- A balance has a built-in calibration weight, a 195 g cylinder 31 mm in diameter and 31 mm long, lying crosswise. When parked it rests in two vees, and this part presses it down so that it doesn't rattle in transport.
- Datum: axis of the parked weight; y back, z up.
- Fixing face: a flat ceiling at z +25, with M3 threads from below at y 39 and y 49, both over the weight's middle.
- Force on the parked weight: 2 to 3 N. A small motor has to lift against it.
- For calibration the weight sinks 2.5 mm and must then hang entirely free of this part.
- The cover's front wall is at y -18.
- Dry air, 5 to 40 °C; a few thousand cycles expected.
- Quantity: 3,000 a year.

The weight must be pressed when up and free when down, so the part has to be a spring with a short reach. A single leaf does this without a guide. It is cut and bent from 0.5 mm strip of 301 spring steel, 14 mm wide.

From the ceiling it slopes down 9 mm to a flat end that lies across the top of the cylinder. The shape shown is the pressed one; free, the end stands 1.2 mm lower. Over about 34.5 mm of free length the rate is 3 x 193,000 x 0.146 / 34.5³ = 2.1 N/mm, so 1.2 mm gives about 2.5 N. When the weight has sunk 2.5 mm, 1.3 mm of air remains.

Stress at the root is about 2.5 N x 33 mm / 0.58 mm³ = 142 MPa, low for spring steel. The bends have an inside radius of 2.5 mm, five times the thickness, so the hard strip doesn't crack. Two screw holes 10 mm apart keep the leaf from swinging off the weight.

The model, in OpenSCAD:

```openscad
// Weight holder. A leaf that presses the parked weight into its two vees with 2.5 N, and follows it down by 1.2 mm only.
// The origin is the balance's: the parked weight's axis lies at y 223, z 133.

$fn = 96;

CLEAR_M3 = 3.4;
COVER_TOP = 160;
WEIGHT_AT = [223, 133];
WEIGHT_D = 31;
HOLDER_T = 0.5;
HOLDER_W = 14;
HOLDER_KNEE = 256;
HOLDER_SCREWS = [[0, 262], [0, 272]];
RUBBER_T = 2;  // thickness of the cover's top; the leaf is screwed to its underside
BEND_STEPS = 12;  // facets per bend
eps = 0.01;

function unit(v) = v / norm(v);
function normal(v) = [-v[1], v[0]];

// One skin of the sheet, to the left (hand = 1) or right (hand = -1) of its middle line.
function skin(path, t, r, hand) = [
    for (i = [0 : len(path) - 1])
        let (
            last = len(path) - 1,
            a = unit(i == 0 ? path[1] - path[0] : path[i] - path[i - 1]),
            b = unit(i == last ? path[i] - path[i - 1] : path[i + 1] - path[i]),
            end = i == 0 || i == last,
            turn = asin(cross(a, b)),
            s = sign(turn),
            mitre = normal(a + b) / (1 + a * b),
            centre = path[i] + s * (r + t / 2) * mitre,
            radius = r + t / 2 - s * hand * t / 2,
            start = atan2(a[1], a[0])
        )
        for (j = [0 : end ? 0 : BEND_STEPS])
            let (angle = start + turn * j / BEND_STEPS)
            end ? path[i] + hand * t / 2 * normal(a)
                : centre - s * radius * [-sin(angle), cos(angle)]
];

// The section of sheet t thick along a middle line, with inside radius r.
module bent(path, t, r) {
    left = skin(path, t, r, 1);
    right = skin(path, t, r, -1);
    polygon(concat(left, [for (i = [len(right) - 1 : -1 : 0]) right[i]]));
}

module holes(places, d, depth) {
    for (p = places)
        translate([p[0], p[1], -depth - eps])
            cylinder(d = d, h = depth + 2 * eps);
}

root = COVER_TOP - RUBBER_T - HOLDER_T / 2;
tip = WEIGHT_AT[1] + (WEIGHT_D + HOLDER_T) / 2;
y = WEIGHT_AT[0];
path = [[HOLDER_SCREWS[1][1] + 5, root], [HOLDER_KNEE, root], [y + 6, tip], [y - 6, tip]];

module leaf() {
    difference() {
        translate([-HOLDER_W / 2, 0, 0])
            rotate([90, 0, 90])
                linear_extrude(height = HOLDER_W)
                    bent(path, HOLDER_T, 5 * HOLDER_T);
        translate([0, 0, COVER_TOP - RUBBER_T])
            holes(HOLDER_SCREWS, CLEAR_M3, HOLDER_T);
    }
}

leaf();
```
